Your part carries the thumb's push from a pipette's ejector button down to a ring that strips the tip. Datum is the handle's axis at its foot: y rearward, z up, mm.

At the top, the button's 6.4 wide stem rests on the part's upper edge at z 104.9. Its face is at y −12, with a 2 mm screw at z 102.3 put in from behind; the screw's head is 1.7 high. At the bottom, a plastic arm 7 wide is moulded round it from z 5 to 17, between y −6.6 and about −10.

On the way it passes a motor reaching y −7.5, then the gap between a circuit board at y −7 and a display at y −9.6. The display's top is at z 88.3, and its leads leave 7 mm between them. Another board's edge lies at y −8.4, z 99.5 to 100.5.

It moves 5 down with up to 20 N, while the ring pushes on the axis. 20,000 a year.

The gap between board and display is 2.6, so this has to be thin and still stiff: 1.5 mm strip in 304 stainless, stamped in a progressive die. The shank is 6 wide, which leaves 0.5 to the display's leads on each side. Its rear face at y −7.8 clears the motor by 0.3.

Straight up, it would hit the upper board. The head is therefore joggled forward to y −12, which leaves room for the screw's head as well. The joggle starts at z 94, so with the button fully down it is still above the display. Inside bend radii equal the thickness.

The foot is 4.6 wide with a 2.6 neck, so the moulded arm locks round it. The worst section is just above the arm. If the rod alone takes the 8.55 offset, 20 × 8.55 / 1.73 mm³ gives 99 MPa, about half of 304's yield.

The part in CadQuery (millimetres):

```python
"""Ejector rod."""

import math
import cadquery as cq

CLEAR_D = 2.2
STEM_SCREW_Z = 102.3
RING_Z = 5
ARM_H = 12
ROD_W, ROD_T, ROD_R, ROD_Y, ROD_FROM, ROD_TO = 6, 1.5, 0.45, -7.8, 9, 104.9  # ROD_Y: its rear face, which clears the motor
HEAD_Y, HEAD_W, JOGGLE_Z, JOGGLE_ANGLE = -12, 10, 94, 40  # the front face of its head, which is joggled clear of the top board


def rod_outline(top):
    """The ejector rod's outline, up to that height: a notched foot, a shank and a head."""
    half = [(2.3, ROD_FROM), (2.3, ROD_FROM + 2.5), (1.3, ROD_FROM + 2.5), (1.3, ROD_FROM + 5), (2.3, ROD_FROM + 5), (2.3, RING_Z + ARM_H + 1), (ROD_W / 2, RING_Z + ARM_H + 4)]
    half += [(ROD_W / 2, top - 5), (HEAD_W / 2, top - 5), (HEAD_W / 2, top)]
    return half + [(-x, z) for x, z in reversed(half)]


def joggle():
    """The straight length between the rod's two bends, whose inside radius is its thickness."""
    angle = math.radians(JOGGLE_ANGLE)
    return (ROD_Y - ROD_T - HEAD_Y - 3 * ROD_T * (1 - math.cos(angle))) / math.sin(angle)


cos, sin = math.cos(math.radians(JOGGLE_ANGLE)), math.sin(math.radians(JOGGLE_ANGLE))
low_y, high_y = ROD_Y - 2 * ROD_T, HEAD_Y + 2 * ROD_T  # the centres of the two bends
high_z = JOGGLE_Z + 3 * ROD_T * sin + joggle() * cos

strip = (
    cq.Workplane("YZ")
    .moveTo(ROD_Y, ROD_FROM)
    .lineTo(ROD_Y, JOGGLE_Z)
    .tangentArcPoint((low_y + 2 * ROD_T * cos, JOGGLE_Z + 2 * ROD_T * sin), relative=False)
    .lineTo(high_y - ROD_T * cos, high_z - ROD_T * sin)
    .tangentArcPoint((HEAD_Y + ROD_T, high_z), relative=False)
    .lineTo(HEAD_Y + ROD_T, ROD_TO + 1)
    .lineTo(HEAD_Y, ROD_TO + 1)
    .lineTo(HEAD_Y, high_z)
    .tangentArcPoint((high_y - 2 * ROD_T * cos, high_z - 2 * ROD_T * sin), relative=False)
    .lineTo(low_y + ROD_T * cos, JOGGLE_Z + ROD_T * sin)
    .tangentArcPoint((ROD_Y - ROD_T, JOGGLE_Z), relative=False)
    .lineTo(ROD_Y - ROD_T, ROD_FROM)
    .close()
    .extrude(HEAD_W, both=True)
)
face = (
    cq.Workplane("XZ")
    .polyline(rod_outline(ROD_TO))
    .close()
    .extrude(-2 * HEAD_Y)
    .edges("|Y")
    .edges("not (<Z or >Z)")
    .fillet(ROD_R)
)
screw_hole = cq.Workplane("XZ").moveTo(0, STEM_SCREW_Z).circle(CLEAR_D / 2).extrude(-2 * HEAD_Y)

result = strip.intersect(face).cut(screw_hole)
```
